The user turns the screw of a bench vise with this bar, sliding it to one side for more leverage.

- Screw head: 26 mm across, with a 12.5 mm cross hole in which the bar slides and turns freely.
- Each end takes a rubber cap with an M5 stud. The stud is 10 mm long, plain for the first 3 mm, and its head seats on the bar's end. The cap's lip grips the last 3 mm of the bar and stops it against the screw head; its bore is moulded at 11.6 mm to grip a 12 mm bar.
- Rated torque: 40 N m, from a pull of no more than 300 N centred 8 mm inside the cap. No permanent bend at that load.
- Handled with oily hands in a damp workshop. Make 4,000 a year.

Stock bright bar already has the right surface and diameter, so I use 12 mm S355, cut to length, drilled and tapped at both ends, and zinc plated.

The length sets the effort. At 183 mm, pulled right out, the hand is 156 mm from the screw's axis, so 40 N m takes 256 N. The bar bends most where it leaves the head, 143 mm from the hand: 36.7 N m on a section modulus of 170 mm³ is about 216 MPa, well under the 355 MPa yield. It starts to bend near 420 N.

Each end is drilled 15 mm deep and tapped M5 to 12, which leaves room below the 10 mm stud for the tap's lead and chips. The first 3.5 mm are opened to 5.5 mm, so the stud's plain part enters and its head seats on the end face.

CAD program (FreeCAD, mm):

```python
"""Handle."""

import FreeCAD as App
import Part
from FreeCAD import Vector

HANDLE_D = 12
HANDLE_L = 183
STUD_D = 5
STUD_PITCH = 0.8
END_CLEAR_D, END_CLEAR_L, END_TAPPED, END_DRILLED = 5.5, 3.5, 12, 15  # the stud's hole in each end of the handle

half = Part.makeCylinder(HANDLE_D / 2, HANDLE_L / 2)
for d, depth in (
    (STUD_D - STUD_PITCH, END_DRILLED),
    (STUD_D, END_TAPPED),
    (END_CLEAR_D, END_CLEAR_L),
):
    half = half.cut(Part.makeCylinder(d / 2, depth, Vector(0, 0, HANDLE_L / 2 - depth)))

handle = half.fuse(half.mirror(Vector(0, 0, 0), Vector(0, 0, 1)))

result = handle
Part.show(result)
```
